The terminal box on a pump motor must keep out splashes to IP44. This part seals the joint between the box and its plastic lid.

All sizes are centred on the box. Its rim is 85 mm square outside and 4 mm wide. The lid stands on the rim with a lip 1 mm wide along the outer edge. Inside that lip, an 83 mm square with 3.5 mm corners, lid and rim stay 1 mm apart. The opening is 77 mm square.

Four M4 screws pass through the joint on a 71 mm square. They run through corner bosses that reach inward past the screws' centres by 5.5 mm on the lid and 4.5 mm on the box. Round each screw, the box's boss is cored out to a blind well, Ø6.5 at the rim. Water can run down the screws from above. They are tightened to only 0.4 N·m, and the lid must not bow between them.

Electricians take the lid off on site and must not lose the seal. The motor frame can reach 100 °C. Quantity: 6,000 a year.

With light screws and a plastic lid, the seal has to be soft. I use closed-cell EPDM sponge, which takes the heat and does not soak up water. It is 1.5 mm thick and is squeezed by a third into the 1 mm gap. At roughly 0.1 MPa over the 960 mm² that the box backs, it pushes the lid up with about 96 N, or 24 N a screw. Solid rubber squeezed as far would push many times harder and bow the lid.

The ring is 82.6 mm square outside, 0.2 mm clear of the lip on each side. Its sides are 2.8 mm wide and fill the rest of the 4 mm rim. At the corners it widens over the bosses and surrounds each screw with a Ø4.5 hole, so water that runs down a screw is still stopped before the inside of the box. The seal is narrowest there: between the Ø6.5 well and the inside, the box's boss backs the sponge over only 4.5 − 3.25 = 1.25 mm.

The shape is a flat outline, so it is die cut from sheet. The sheet is self-adhesive: the gasket is stuck into the lid and comes off with it.

The model, in build123d:

```python
"""Lid gasket. Self-adhesive closed-cell EPDM sponge at its free thickness. It is stuck into the lid, inside the lip; lid and box bear on the whole width of its sides"""

from build123d import *

BOX_W = 85
BOX_CORNER = 3.5
BOX_WALL = 4
BOX_GASKET_T = 1.5
LID_LIP_W = 1
LID_SCREW_PITCH = 71
LID_BOSS_R = 5.5
CLEARANCE = {4: 4.5, 5: 5.5, 6: 6.6, 10: 11}  # ISO 273
LID_SCREW = (4, 30)


def box_opening(height, wall, boss_r):
    """The inside of the terminal box or its lid, with a screw boss in each corner."""
    inner, corner = BOX_W - 2 * wall, BOX_W - LID_SCREW_PITCH + 2 * boss_r
    with BuildSketch(Plane.XY.offset(height)) as room:
        Rectangle(inner, inner)
        with GridLocations(BOX_W, BOX_W, 2, 2):
            RectangleRounded(corner, corner, boss_r, mode=Mode.SUBTRACT)
    return room.sketch


outside = BOX_W - 2 * LID_LIP_W - 0.4
with BuildPart() as gasket:
    with BuildSketch():
        RectangleRounded(outside, outside, BOX_CORNER)
        add(box_opening(0, BOX_WALL, LID_BOSS_R), mode=Mode.SUBTRACT)
        with GridLocations(LID_SCREW_PITCH, LID_SCREW_PITCH, 2, 2):
            Circle(CLEARANCE[LID_SCREW[0]] / 2, mode=Mode.SUBTRACT)
    extrude(amount=BOX_GASKET_T)

result = gasket.part
```
